The right side of a spraying drone's frame needs a member that joins two arm mounts, three cross members, two legs and the tank. Measure from its middle and its outer face. M6 screws pass 258 and 278 mm fore and aft, and 90 mm aft, all 19 mm up and down; M5 leg bolts pass 195 mm fore and 147 mm aft, 17 mm up and down. Each arm mount has 6 mm dowels at 222 and 268 mm, 9 mm up in front and 9 mm down behind, which stand out 3 mm with a 0.6 mm chamfer, and hooks over an edge 30 mm from the middle. Cross members 53.6 mm high fit inside; the end ones finish at 284 mm. M4 nuts sit 10 mm inboard: on top 178 mm fore and 48 aft, below 150, 95 and 35 fore and 55 aft. Each motor lifts 300 N, 673 mm fore or aft. Yearly need: 2,000.

A channel gives an outer face for the arm mounts, flanges for the tank, and an open inside for cross members and wiring. It is extruded in 6061, 60 mm high and 20 mm wide with 3 mm walls, and sawn to 568 mm, flush with the end cross members.

The dowels set the web. About the outer one, the lift is 300 × (673 − 268) = 121 N m. Over 46 mm this loads the inner dowel with 2.6 kN and the outer with 2.9 kN. The dowels' chamfers leave 6 × 2.4 mm to bear on, so that is 204 MPa, against a yield of about 276 MPa, so I don't go thinner.

Two round holes would demand an exact pitch from every arm mount. Only the outer dowel gets a round hole, 6.02 mm; the inner one gets a slot of that width, 1 mm longer, which still takes the upright load. Any mount's dowels then suit any rail. Its hook must not lie on the rail's edge, though: an extrusion's height varies by some tenths of a millimetre, while the dowels have 0.02 mm of play, so on a high rail they would miss their holes. I've therefore asked the mounts' designer to set the hook's inner face 30.5 mm from the middle, 0.5 mm clear of the edge. The rail's holes are set out from its middle, so a rail 0.6 mm too high takes only 0.3 mm of that gap. The flanges have 5.4 mm holes for clinch nuts.

The model, in FreeCAD:

```python
"""Rail right. A hole and a slot take each fork's two dowels, so that any fork's dowels suit any rail."""

import FreeCAD as App
import Part
from FreeCAD import Vector

RAIL_X, RAIL_W, RAIL_H, RAIL_T, RAIL_L = 192, 20, 60, 3, 568  # outer face, flange, height, wall, length
BEAM_Y = 268
PORT_Y = 10
PORT_Z = 19
MID_BEAM_Y = 90
LEG_Y = (-195, 147)
LEG_BOLT_Z = 17
FORK_DOWEL_Y = (222, 268)
FORK_DOWEL_Z = 9
DOWEL_D = 6
DOWEL_PLAY, DOWEL_SLOT = 0.02, 1  # in the rail: the outer dowel's hole, and the inner one's slot, which is so much longer than wide
TANK_SEAM_Y = -65
KEEPER_PITCH = 60
KEEPER_X = 182
SEAT_PITCH = 226
HOSE_CLIP_Y = (-150, 55)  # under the rails
CLEAR = {2.5: 2.9, 3: 3.4, 4: 4.5, 5: 5.5, 6: 6.6}
SIDES = (1, -1)


def rail_section():
    """The section of the rail, whose outer face lies at 0, along the rail's length."""
    body = Part.makeBox(RAIL_W, RAIL_L, RAIL_H, Vector(-RAIL_W, -RAIL_L / 2, -RAIL_H / 2))
    channel = Part.makeBox(RAIL_W - RAIL_T, RAIL_L, RAIL_H - 2 * RAIL_T, Vector(-RAIL_W, -RAIL_L / 2, RAIL_T - RAIL_H / 2))
    return body.cut(channel)


KEEPER_SCREW_Y, SEAT_SCREW_Y = ([TANK_SEAM_Y + s * pitch / 2 for s in SIDES] for pitch in (KEEPER_PITCH, SEAT_PITCH))
RAIL_NUTS = [*((y, -1) for y in (*KEEPER_SCREW_Y, *HOSE_CLIP_Y)), *((y, 1) for y in SEAT_SCREW_Y)]  # y, and the lower (-1) or the upper flange


def rail_holes():
    places = [(e * BEAM_Y + s * PORT_Y, PORT_Z, 6) for e in SIDES for s in SIDES] + [(MID_BEAM_Y, PORT_Z, 6)] + [(y, LEG_BOLT_Z, 5) for y in LEG_Y]
    holes = [Part.makeCylinder(CLEAR[m] / 2, RAIL_T, Vector(0, y, t * z), Vector(-1, 0, 0)) for y, z, m in places for t in SIDES]
    return holes + [Part.makeCylinder(5.4 / 2, RAIL_T, Vector(KEEPER_X - RAIL_X, y, t * RAIL_H / 2), Vector(0, 0, -t)) for y, t in RAIL_NUTS]


def dowel_slot(y, z, width):
    """A slot along y through the rail's wall."""
    a, r = DOWEL_SLOT / 2, width / 2
    p1, p2 = Vector(0, y - a, z - r), Vector(0, y + a, z - r)
    p3, p4 = Vector(0, y + a, z + r), Vector(0, y - a, z + r)
    wire = Part.Wire([
        Part.LineSegment(p1, p2).toShape(),
        Part.Arc(p2, Vector(0, y + a + r, z), p3).toShape(),
        Part.LineSegment(p3, p4).toShape(),
        Part.Arc(p4, Vector(0, y - a - r, z), p1).toShape(),
    ])
    return Part.Face(wire).extrude(Vector(-RAIL_T, 0, 0))


RAIL_SLOTS, RAIL_DOWELS = ([(e * y, -e * FORK_DOWEL_Z) for e in SIDES] for y in FORK_DOWEL_Y)

width = DOWEL_D + DOWEL_PLAY
cuts = rail_holes()
cuts += [Part.makeCylinder(width / 2, RAIL_T, Vector(0, y, z), Vector(-1, 0, 0)) for y, z in RAIL_DOWELS]
for y, z in RAIL_SLOTS:
    cuts.append(dowel_slot(y, z, width))
rail = rail_section().cut(cuts).removeSplitter()

result = rail
Part.show(result)
```
